A hollow bevel gear at the entrance of a robot's wrist turns inside this part at 1,500 rpm, with about 0.75 kN on its teeth. All positions count from the gear's cone point: two 60 × 78 × 10 mm bearings sit on the gear's hub, the front one against a shoulder at 54 mm and the rear one against a circlip at 98 mm; a 50 × 80 × 8 mm shaft seal must close the grease room at 113 to 121 mm. The wrist offers a 100 mm bore, a seat at 110 mm with four M6 threads on a 114 mm circle, a 0.5 mm shim, and a recess 130 mm across; the face of a gearbox closes the recess at 125 mm. The need is 200 a year.

The axial room is the tight point: the gearbox stands only 15 mm above the seat. The flange ends at 124 mm, 1 mm short of it, and the M6 heads sink 7 mm so that none stands out.

- The body is 99.98 mm across and slides into its bore. About 11 mm of wall remains round the bearings.
- The front bearing enters from the gear's side and the rear one from the flange's side. A 74 mm land from 64 to 88 mm separates them and stops both outer rings.
- The rear 78 mm bore runs on to 113 mm, where it opens to 80 mm for the seal. The bearing therefore passes the seal's seat without touching it.
- The flange is 128 mm across, 1 mm clear of the recess all round.

Nothing rubs on the part and it lives in grease, so plain oiled C45 is enough. It is turned in two chuckings and drilled on the mill.

The part in CadQuery (millimetres):

```python
"""Input cartridge."""

import cadquery as cq

CLEAR = {6: 6.6}  # ISO 273 medium
LEAD_IN = 0.8  # chamfer at the mouth of a seat
SLIP = 0.04  # play of a pilot or a sliding hub, off the shaft
TIGHT = 0.012  # interference of a pressed seat, k5 or M6


def stepped(start, *steps, edge=0.5):
    """The outline (radius, z) of steps (diameter, end) with both ends chamfered; a bore takes a negative edge."""
    points, z = [], start
    for d, end in steps:
        points += [(d / 2, z), (d / 2, end)]
        z = end
    first, last = points[0][0], points[-1][0]
    return [(first - edge, start), (first, start + abs(edge)), *points[1:-1], (last, z - abs(edge)), (last - edge, z)]


BEARINGS = {"61812": (60, 78, 10)}
HUB_SEAL = (50, 80, 8)
CARTRIDGE = dict(start=54, flange=14, shim=0.5)
INPUT_CARTRIDGE = dict(d=100, flange_d=128, bolts=(4, 6, 114), seat=110, rear_bearing=88, seal=113)

start = CARTRIDGE["start"]
end = INPUT_CARTRIDGE["seat"] + CARTRIDGE["flange"]
_, bearing_d, width = BEARINGS["61812"]

outside = stepped(
    start,
    (INPUT_CARTRIDGE["d"] - SLIP / 2, INPUT_CARTRIDGE["seat"] + CARTRIDGE["shim"]),
    (INPUT_CARTRIDGE["flange_d"], end),
    edge=LEAD_IN,
)
inside = stepped(
    start,
    (bearing_d - TIGHT, start + width),
    (74, INPUT_CARTRIDGE["rear_bearing"]),
    (bearing_d - TIGHT, INPUT_CARTRIDGE["seal"]),
    (HUB_SEAL[1], end),
    edge=-0.5,
)

# screw holes
count, thread, circle = INPUT_CARTRIDGE["bolts"]

result = (
    cq.Workplane("XZ")
    .polyline([*outside, *inside[::-1]])
    .close()
    .revolve(360, (0, 0), (0, 1))
    .faces(">Z")
    .workplane(origin=(0, 0, 0))
    .polarArray(circle / 2, 180 / count, 360, count)
    .cboreHole(CLEAR[thread], 11, 7)
)
```
